This is the 503 mm long forearm of a six-axis robot, 300 a year, which carries the wrist and turns with the gear unit behind it, under up to 4,000 N m of bending and 620 N m of torque. From the rear face, the gear unit offers a 104 mm spigot 5 high, twelve M8 threads on a 165 mm circle and an 8 mm pin hole 64 off the axis, level with it on the right as seen from behind, and midway between two of the threads; at the front, the wrist has a 156 mm flange with eight M10 clearance holes on a 134 mm circle, an 8 mm pin hole on a 67 mm radius midway between two of them, 22.5 degrees above level on the left, and an 84 mm centring flange that stands 8.5 proud, with screw heads 5 higher. A 30 mm drive tube spins along the axis, and a hose unit is held on top by two M6 screws at 188 and 328, on seats 79 above the axis.

Stiffness within a slim outline decides this part, so I choose a round hollow section in ductile iron. It is sand-cast lying down round one core, which rests on a print at each end.

The wall is about 9 mm. The body tapers to about 132 mm outside and 114 inside before the front flange; even the full 4,000 N m there gives 4,000,000 / 100,000 mm³ = 40 MPa. The core leaves far more room than the spinning tube needs, because metal near the axis adds weight and little stiffness.

The rear flange is 184 mm across and is faced back to 16 thick under the M8 heads. Its 104 mm seat is 8 deep, so the spigot can't bottom. At the front the iron closes in to a 76 mm opening, which gives the M10 threads 17 mm of depth and leaves a ledge for the 84 mm seat. That seat is 16 deep and clears the screw heads. Two drafted bosses on top carry the hose unit.

The model, in build123d:

```python
"""Forearm. x runs forward along its axis, with the rear face at x = 452; z is up."""

import functools
import math
from dataclasses import dataclass
from build123d import *

METRIC = {3: (0.5, 2.5, 3.4, 6.5, 5.5, 2.5), 4: (0.7, 3.3, 4.5, 7.5, 7, 3), 5: (0.8, 4.2, 5.5, 9.5, 8.5, 4), 6: (1, 5, 6.6, 11, 10, 5),
          8: (1.25, 6.8, 9, 14.5, 13, 6), 10: (1.5, 8.5, 11, 17.5, 16, 8), 12: (1.75, 10.2, 13.5, 20, 18, 10), 20: (2.5, 17.5, 22, 33, 30, 17)}
DRILL_POINT = 140
LEAD = 0.6  # lead-in chamfer of seats and spigots
DRAFT = 1.5
DOWEL = (8, 20)
ABOUT_X = Plane.YZ


def facing(way, x=0, y=0, z=0):
    """The plane through (x, y, z) whose normal is the named axis."""
    normal = [(-1 if way[0] == "-" else 1) * (way[1] == axis) for axis in "XYZ"]
    return Plane((x, y, z), x_dir=(0, 1, 0) if way[1] == "X" else (1, 0, 0), z_dir=normal)


def polar(r, angle):
    return r * math.cos(math.radians(angle)), r * math.sin(math.radians(angle))


def ring(count, circle, start=0):
    return [polar(circle / 2, start + 360 * k / count) for k in range(count)]


@dataclass(frozen=True)
class Holes:
    """Like holes that enter the plane "on" against its normal."""
    on: Plane
    spots: list
    kind: str  # tapped, clear, reamed or plain
    size: float
    depth: float
    blind: bool = False
    sink: float = 0  # depth of the counterbore
    fine: float = 0  # pitch, if it is not the coarse one
    wide: float = 0  # diameter of the counterbore, if it is not the head's
    past: float = 1.5  # how far the drill runs on past a blind hole's reamer

    @property
    def counterbore(self):
        return self.wide or METRIC[self.size][3]

    @property
    def pitch(self):
        return self.fine or METRIC[self.size][0]

    @property
    def d(self):
        return METRIC[self.size][2] if self.kind == "clear" else self.size

    @property
    def pilot(self):
        """Diameter and full depth of the drilled hole."""
        if self.kind == "tapped":
            return self.size - self.fine if self.fine else METRIC[self.size][1], self.depth + 2 * self.pitch * self.blind
        return (self.d - 0.2, self.depth + self.past * self.blind) if self.kind == "reamed" else (self.d, self.depth)

    @property
    def tip(self):
        return self.pilot[0] / 2 / math.tan(math.radians(DRILL_POINT / 2))

    def places(self, lift=0):
        return [self.on.location * Pos(x, y, lift - self.sink) for x, y in self.spots]


def dowel_hole(on, spots, dowel=DOWEL):
    """Takes half of a dowel."""
    return Holes(on, spots, "reamed", dowel[0], dowel[1] / 2 + 0.5, blind=True)


@dataclass(frozen=True)
class Seat:
    """A round, flat-bottomed bore with a lead-in, entering the plane "on" at its origin."""
    on: Plane
    d: float
    depth: float
    lead: float = LEAD


def outline(points):
    """The face through corners (x, y), or (x, y, radius) where they are rounded."""
    spots, turns = [Vector(p[0], p[1]) for p in points], []
    for k, (here, point) in enumerate(zip(spots, points)):
        back, on = (spots[k - 1] - here).normalized(), (spots[(k + 1) % len(spots)] - here).normalized()
        r, half = point[2] if len(point) > 2 else 0, math.radians(back.get_angle(on)) / 2
        turns.append([here + back * (r / math.tan(half)), here + (back + on).normalized() * (r / math.sin(half) - r), here + on * (r / math.tan(half))] if r else [here])
    return closed(turns)


def closed(turns):
    """Joins corners and three-point arcs by straight lines."""
    edges = []
    for turn, following in zip(turns, turns[1:] + turns[:1]):
        if len(turn) == 3:
            edges.append(Edge.make_three_point_arc(*turn))
        if (following[0] - turn[-1]).length > 1e-6:
            edges.append(Edge.make_line(turn[-1], following[0]))
    face = Face(Wire(edges))
    return face if face.normal_at().Z > 0 else -face


def disc(d, x=0, y=0):
    return Pos(x, y) * Face(Wire.make_circle(d / 2))


def meridian(profile, on=Plane.XY):
    """A profile of (radius, height) corners, stood up on the normal of a plane."""
    return Plane(on.origin, x_dir=on.x_dir, z_dir=-on.y_dir) * outline(profile)


def turn(profile, on=Plane.XY, mode=Mode.ADD):
    return revolve(meridian(profile, on), Axis(on.origin, on.z_dir), mode=mode)


def pad(face, on, height, taper=0, mode=Mode.ADD):
    return extrude(on * face, height, dir=on.z_dir, taper=taper, mode=mode)


def band(bore, outside, z0, z1):
    return [(bore / 2, z0), (outside / 2, z0), (outside / 2, z1), (bore / 2, z1)]


def drill(*sets, above=0):
    """Cuts sets of holes, starting so far above their plane."""
    for h in sets:
        r, (pilot, bottom) = h.d / 2, h.pilot
        mouth = [(h.counterbore / 2, above), (h.counterbore / 2, -h.sink), (r, -h.sink)] if h.sink else [(r, above)]
        step = [(pilot / 2, -h.depth), (pilot / 2, -bottom)] if bottom > h.depth else []
        cutter = Solid.revolve(meridian([(0, above), *mouth, (r, -h.depth), *step, (0, -bottom - h.tip * h.blind)]), 360, Axis.Z)
        add([h.on.location * Pos(x, y) * cutter for x, y in h.spots], mode=Mode.SUBTRACT)


def bore(*seats):
    for s in seats:
        r = s.d / 2
        mouth = [(r + s.lead, 0), (r, -s.lead)] if s.lead else [(r, 0)]
        turn([(0, 0), *mouth, (r, -s.depth), (0, -s.depth)], s.on, Mode.SUBTRACT)


FOREARM_L = 1235
FOREARM_BACK, WRIST_L = 452, 280
FOREARM_FRONT = FOREARM_L - WRIST_L
FOREARM_FLANGE_D = 184
FOREARM_FLANGE_T = 18
WRIST_FLANGE_D = 156
FOREARM_SKIN = [(0, FOREARM_BACK), (71, FOREARM_BACK), (73, 600, 2000), (66, 880, 60), (WRIST_FLANGE_D / 2, 925, 20), (WRIST_FLANGE_D / 2, FOREARM_FRONT), (0, FOREARM_FRONT)]
FOREARM_ROOM = [(49, FOREARM_BACK + 22, 8), (62, FOREARM_BACK + 50, 30), (64, 600, 2000), (57, 880, 40), (38, 930, 10)]
J4_CARRIER_SPOTS, WRIST_SPOTS = ring(12, 165, 15), ring(8, 134)
FOREARM_SEAT = Seat(facing("-X", FOREARM_BACK), 104, 8)
FOREARM_HOLES = Holes(FOREARM_SEAT.on, J4_CARRIER_SPOTS, "clear", 8, FOREARM_FLANGE_T)
FOREARM_DOWEL = dowel_hole(FOREARM_SEAT.on, [(-64, 0)])
CARTRIDGE_FLANGE_D, CARTRIDGE_FLANGE_T = 84, 8
FOREARM_NOSE_SEAT = Seat(facing("+X", FOREARM_FRONT), CARTRIDGE_FLANGE_D, CARTRIDGE_FLANGE_T + 8)  # centres the wrist's 84 mm flange, and clears its screw heads
FOREARM_THREADS = Holes(FOREARM_NOSE_SEAT.on, WRIST_SPOTS, "tapped", 10, 17, blind=True)
FOREARM_NOSE_DOWEL = dowel_hole(FOREARM_NOSE_SEAT.on, [polar(67, 22.5)])
RETRACTOR_SEAT, RETRACTOR_SPOTS = facing("+Z", 710, 0, 79), [(-70, 0), (70, 0)]
RETRACTOR_THREADS = [Holes(RETRACTOR_SEAT.shift_origin(RETRACTOR_SEAT.from_local_coords(at)), [(0, 0)], "tapped", 6, 10, blind=True) for at in RETRACTOR_SPOTS]
FOREARM_BOLT_FACE, FOREARM_BOLT_D = FOREARM_BACK + FOREARM_FLANGE_T - 2, 150


def drafted(profile, length, on):
    """A profile (y, z) that is widest at z = 0, run along X from a machined face; its far face leans for draft."""
    slope = math.tan(math.radians(DRAFT))
    wedge = outline([(0, -200), (length - 200 * slope, -200), (length, 0), (length - 200 * slope, 200), (0, 200)])
    side = Plane(on.origin, x_dir=on.z_dir, z_dir=on.z_dir.cross(Vector(0, 0, 1))).offset(-200)
    return Solid.extrude(Plane(on.origin, x_dir=(0, 1, 0), z_dir=(1, 0, 0)) * profile, on.z_dir * length) & Solid.extrude(side * wedge, side.z_dir * 400)


@functools.cache
def forearm_skin():
    with BuildPart() as part:
        turn(FOREARM_SKIN, ABOUT_X)
        add(drafted(disc(FOREARM_FLANGE_D), FOREARM_FLANGE_T + 2, facing("+X", FOREARM_BACK)))
        for holes in RETRACTOR_THREADS:
            pad(disc(34), holes.on.offset(-16), 16, taper=12)
    return part.part


@functools.cache
def forearm_room():
    """The core, with a print at each end."""
    with BuildPart() as part:
        turn([(0, FOREARM_BACK - 60), (FOREARM_ROOM[0][0], FOREARM_BACK - 60), *FOREARM_ROOM, (FOREARM_ROOM[-1][0], FOREARM_FRONT + 60), (0, FOREARM_FRONT + 60)], ABOUT_X)
    return part.part


with BuildPart() as part:
    add(forearm_skin())
    add(forearm_room(), mode=Mode.SUBTRACT)
    turn(band(FOREARM_BOLT_D, FOREARM_FLANGE_D + 2, FOREARM_BOLT_FACE, FOREARM_BOLT_FACE + 6), ABOUT_X, Mode.SUBTRACT)
    bore(FOREARM_SEAT, FOREARM_NOSE_SEAT)
    drill(FOREARM_HOLES, FOREARM_DOWEL, FOREARM_THREADS, FOREARM_NOSE_DOWEL, *RETRACTOR_THREADS)

result = part.part
```
